The operator changes a 300 mm wire spool from the side of its case, without tools. Design the cover that closes this side. The wire is live during welding, so nobody may touch it.

The datum is the end face of a lock nut on the spool's axis, which also sets the spool's brake through a spring; an M8 stud sticks out 18 mm beyond it and takes a knurled nut. Counting inward from the datum: the retaining nut, 76 mm across, ends at 4 mm, and the spool's side is at 16 mm. The case has an inside radius of 157 mm, about a centre 2 mm below the axis. Its open edge is 3 mm inward at mid-height and falls back to 9 mm at the top and 14 mm at the bottom.

Spatter and dust come from outside. One per robot, 500 a year.

It must insulate, be light in the hand and close a large round opening. A shallow ABS dish does that, and moulding gives its rim and rounded edge in one step. The tool is simple: it parts at the rim, with no side actions.

The dish is 307 mm across and 18 mm deep, with 3 mm walls. Its inside face rests on the lock nut, so the knurled nut clamps it at the centre. A single 9 mm hole passes the stud.

The rim reaches 15 mm inward. It therefore lies inside the case by about 1 mm even where the case's edge falls back most, and still stays 1 mm off the spool. One turn of the lock nut moves the cover by 1.25 mm and uses up either margin, so the brake must be set with shims under its spring, and the nut left 18 mm from the stud's end. The radial gap to the case is just over 1 mm at the top and wider elsewhere, which is enough because the stud places the cover.

The side leans by 0.5 mm for release, and the outer corner has a 10 mm radius with 7 mm inside, so the wall stays even.

The part in CadQuery (millimetres):

```python
"""Spool cover. z runs outward along the spool's axis; the brief's datum, the lock nut's end face, is at z = 67."""

import cadquery as cq

CLEAR = {3: 3.4, 4: 4.5, 5: 5.5, 6: 6.6, 8: 9, 10: 11, 12: 13.5, 16: 18}

CASE_HALF = 64
CASE_WALL = 3
CASE_DISH = 6
SIDE_COVER, SIDE_COVER_Z = 307, (52, CASE_HALF + CASE_DISH)  # comes off by hand, so that the spool slides out sideways


def side_cover_pan(inset):
    (rim, top), r = SIDE_COVER_Z, SIDE_COVER / 2 - inset
    return (
        cq.Workplane("XZ")
        .polyline([(0, rim), (r, rim), (r - 0.5, top - inset), (0, top - inset)])
        .close()
        .revolve(360, (0, 0, 0), (0, 1, 0))
        .faces(">Z")
        .edges()
        .fillet(10 - inset)
    )


result = (
    side_cover_pan(0)
    .cut(side_cover_pan(CASE_WALL))
    .faces(">Z")
    .workplane(origin=(0, 0, 0))
    .hole(CLEAR[8])
)
```
